Between a motor housing and the connector box on top of it, a seal must keep out water jets and oil mist to IP65. Taking the box's mounting centre as datum, its underside runs from -23.5 to 24.3 mm along the motor and is 49 mm wide; a metal foot from -19.7 to 20.7 mm, 39.4 mm wide with 4 mm corners, stands down onto the housing and holds the surrounding faces 0.8 mm apart. The box screws lie inside the foot, and 3,000 seals a year are required.

Two flat faces with a fixed 0.8 mm gap call for a flat ring. I make it 1 mm thick, so the metal foot stops the squeeze at a fifth of the thickness however hard the screws are pulled. NBR withstands oil, and a steel-rule die cuts the shape in one stroke.

The window is 0.3 mm larger than the foot on every side, with corners of 4.3 mm, so the ring drops over it without being pinched. The outside is 47.7 by 48.8 mm and follows the edge of the box.

This leaves a strip 3.2 to 4.4 mm wide. Because the screws lie inside the foot, the strip is unbroken and needs no holes.

The model, in OpenSCAD:

```openscad
// Base gasket.

$fn = 96;

BOX_W = 50.4;
BOX_FRONT = -24;
BOX_REAR = 24.5;
FOOT = [-19.7, 20.7, 39.4];
FOOT_CORNER = 4;
GASKET_T = 1;
GASKET_PLAY = 0.3;
eps = 0.01;

// A rounded rectangle that lies evenly about the x axis.
module oblong(front, rear, width, radius) {
    offset(r = radius)
        translate([front + radius, -width / 2 + radius])
            square([rear - front - 2 * radius, width - 2 * radius]);
}

// Outline of the box's foot.
module foot_outline(grown = 0) {
    oblong(FOOT[0] - grown, FOOT[1] + grown, FOOT[2] + 2 * grown, FOOT_CORNER + grown);
}

module base_gasket() {
    difference() {
        linear_extrude(GASKET_T)
            oblong(BOX_FRONT + 0.5, BOX_REAR - 0.3, BOX_W - 1.6, 1);
        translate([0, 0, -eps])
            linear_extrude(GASKET_T + 2 * eps)
                foot_outline(GASKET_PLAY);
    }
}

base_gasket();
```
